- Trailing wiper of a floor squeegee: it leaves the floor dry while water is sucked off ahead of it.
- Datum: floor level with the squeegee just touching, at mid-length.
- It lies against the flat rear face of an aluminium beam, 512 long, from 12 to 36 above the floor. A bar lies across the beam's top at 36.
- A steel strip clamps it from 22 upward, with M3 screws at height 31 and at ±55, ±160 and ±232.
- Plates close the beam's ends at ±256, and reach 4.5 behind its rear face; no water may pass there.
- For a change of blades, the beam is drawn out sideways with its plates, past floor wheels 50 in diameter whose fronts stand 9 behind its rear face.
- The squeegee is pressed down with about 33 N, shared with a front blade, and goes at most 3 mm below first contact.
- Water, cleaning agents, grit, at up to 1.2 m/s.
- 1,200 a year, plus spares.

This is a wearing part that must bend easily and seal along its whole length, so it is 2 mm gum rubber, cut on a steel-rule die. The die gives a clean square edge, and spares are cheap to repeat.

The lower edge is straight and plain: any notch would leave a stripe of water. The blade is 35.8 high, which leaves 0.2 under the bar. It trails backward, away from the beam, so it bends from the strip's lower edge, 22 mm up. Pressed down by the full 3 mm, it leans over by about 30 degrees and wipes with one corner of its edge.

It is 512.4 long, so each end stands 0.2 proud of the beam and is squeezed against the end plate. With plates that reach 4.5 mm behind the beam, this seals only while the blade is upright: leaning by 30 degrees, its lower edge lies 11 mm back (22 x sin 30°), so about 6.5 mm stays open at the floor at each end, and water passes. The end plates' designer is therefore asked to lengthen them at the foot, 3 mm up, to reach 15 mm behind the beam's rear face, which covers the leaning blade with its thickness. They stay at ±256, so the blade's length suits them. From the foot their rear edge is to slope up to 4.5 mm at a height of 20, as plates 15 mm deep all the way up would catch on the wheels when the beam is drawn out. At a height of 12, where they pass closest, the sloped plates reach 9.4 mm back: past the leaning blade's 8.1 mm, and short of the wheels at 12.6 mm. This holds with the squeegee down at the floor: raised by more than 5 mm, the plates would catch on the wheels, so it must be lowered before the beam is drawn out.

The six 3.4 mm holes are symmetrical about the middle. When the working corner is worn, the blade can be turned front to back to use the other one.

CAD program (CadQuery, mm):

```python
"""Rear blade, drawn lying flat: x runs along it from mid-length, y is the height over the floor, and z goes through its thickness, from the strip's side (0) to the beam's."""

import cadquery as cq

SQUEEGEE_X = 256
SQUEEGEE_Z = 36
BLADE_T = 2
BLADE_SCREWS, BLADE_SCREW_Z = [-232, -160, -55, 55, 160, 232], 31

low = 0
t = BLADE_T
proud = 0.2

blade = (
    cq.Workplane("XY")
    .moveTo(-SQUEEGEE_X - proud, low)
    .lineTo(SQUEEGEE_X + proud, low)
    .lineTo(SQUEEGEE_X + proud, SQUEEGEE_Z - 0.2)
    .lineTo(-SQUEEGEE_X - proud, SQUEEGEE_Z - 0.2)
    .close()
    .pushPoints([(x, BLADE_SCREW_Z) for x in BLADE_SCREWS])
    .circle(3.4 / 2)
    .extrude(t)
)

result = blade
```
